A pipette carousel travels fully assembled in a parcel. Its six holders hook onto a central core and could tip off if the handle above them worked loose. A packing piece must prevent that.

- Together, the outer faces of the holders' spines form an upright cylinder 54.8 mm across.
- Below, their forks stick out, with upper faces starting about 23 mm above the holders' lower ends. The cradles above start at 86 mm.
- A holder comes off by moving outward; the piece must stop this on all six.
- The user takes it off once, by hand and without tools, with everything else in place.
- It must not scratch glossy plastic.
- It is thrown away afterwards, so it should cost very little.
- 20,000 a year.

A ring round all six holders stops each from moving outward, and it has to open, since the forks and cradles keep it from sliding off lengthwise. Foam tube with a slit opens easily. It is soft on the plastic, and sawing it to length needs no mould, which suits a throwaway piece.

The foam alone wouldn't hold the holders in a dropped parcel, because nothing in it keeps the slit shut. About 0.6 N spreads it, while a holder weighing 0.2 N and stopped at fifty times gravity pushes outward with 0.2 × 50 = 10 N. So one turn of packing tape 25 mm wide goes snugly round the outside, across the slit, once the ring is on. Even with all six holders pushing outward at once, the pull in the tape is only 6 × 10 / 2π = 9.5 N, and such tape carries about 100 N. Its ends overlap by 30 mm: 20 mm stuck down, then a 10 mm tab with the end folded under, so that it peels off by hand. The foam keeps its glue 8 mm away from the plastic.

The bore is 55.2 mm, 0.2 mm clear of the holders all round, so with the tape on they can hardly start to tip. The wall is 8.2 mm thick, and once the tape is off, the 4 mm slit gives the fingers a place to pull it open and draw it off sideways.

The ring is 40 mm high. Resting on the forks, it ends about 23 mm below the cradles, so it is easy to get hold of.

CAD program (build123d, mm):

```python
"""Foam ring, z from its own lower end, which rests on the forks about 23 mm above the holders' lower ends."""

from build123d import *

FOAM_R = 35.8
FOAM_BORE_R = 27.6
FOAM_H = 40
FOAM_SLIT = 4  # at the back; a turn of packing tape round the outside holds it shut in the parcel

with BuildPart() as ring:
    with BuildSketch():
        Circle(FOAM_R)
        Circle(FOAM_BORE_R, mode=Mode.SUBTRACT)
        Rectangle(FOAM_SLIT, FOAM_R, align=(Align.CENTER, Align.MIN), mode=Mode.SUBTRACT)
    extrude(amount=FOAM_H)

result = ring.part
```
